- Carries the foredeck of a small survey boat under one side of its mast.
- Datum: the middle bulkhead's fore face, at the deck's underside. The deck rises forward at 3.2 degrees.
- Ahead, a ring frame stands 508 mm from the datum. Its top beam reaches from 44 mm below the datum to the deck.
- The mast foot presses on the deck from 155 to 419 mm ahead. It is bolted to a backing plate under the deck, whose inner edge is 132 mm off the boat's centre line.
- A battery 190 mm wide lifts out along the centre line.
- Two hatches cut away the deck above this part, from 67 to 105 mm ahead and from 444 mm to the ring frame.
- Four battery leads cross below, 50 to 110 mm ahead and at least 59 mm down.
- Load: 610 N down or 430 N up, from a shove at the mast head.
- Inside a closed, damp hull. 20 a year.

The load is vertical and the room sideways is narrow, so this is a plate on edge. I rout it from 10 mm ASA, which bonds to the deck and both frames with the hull's own adhesive. It stands just inboard of the backing plate and clear of the battery.

Depth goes where the mast stands: 100 mm under most of the foot. Aft it is only 55 mm deep, which lets the battery leads pass. Forward it tapers to 72 mm, the height of the frame's beam.

The shallow aft part decides the strength. The aft end carries about 268 N, so 117 mm along, the stress is 268 x 117 / 5,010 mm³ = 6 MPa, low for ASA. The corners of the lower edge are rounded to 60 mm, so the step in depth makes no sharp notch.

The part in CadQuery (millimetres):

```python
"""Mast girder, drawn flat: x runs forward from the boat's transom, y is the height above the foot of its skeg, z the thickness.

The brief's datum lies at x = 1283, y = 856.
"""

import math
import cadquery as cq

HULL_WALL = 4
BOND = 0.15  # bond line to a formed skin
PLANK_T = 10
DECK_Z = 860
BREAK_X, SHEER = 1283, 3.2  # the foredeck rises from here, at this angle
BEAK_X, BEAK_R = 2880, 2500  # and curves down to the beak
PANEL_T = 6
BULKHEAD_X = {"aft": 480, "middle": 1280, "frame": 1794, "fore": 2100, "bow": 2920}
FRAME_TOP = 812
GIRDER_DEPTH = [(1400, 55), (1480, 100), (1700, 100)]


def deck_height(x):
    return DECK_Z + max(x - BREAK_X, 0) * math.tan(math.radians(SHEER)) - max(x - BEAK_X, 0) ** 2 / (2 * BEAK_R)


aft, fore = BULKHEAD_X["middle"] + PANEL_T / 2, BULKHEAD_X["frame"] - PANEL_T / 2
top = [(x, deck_height(x) - HULL_WALL - BOND) for x in (fore, aft)]
belly = [(x, deck_height(x) - HULL_WALL - depth) for x, depth in [(aft, GIRDER_DEPTH[0][1]), *GIRDER_DEPTH]]

result = (
    cq.Workplane("XY")
    .polyline([*top, *belly, (fore, FRAME_TOP)])
    .close()
    .extrude(PLANK_T)
    .edges("|Z")
    .filter(lambda e: aft + 1 < e.Center().x < fore - 1)
    .fillet(60)
)
```
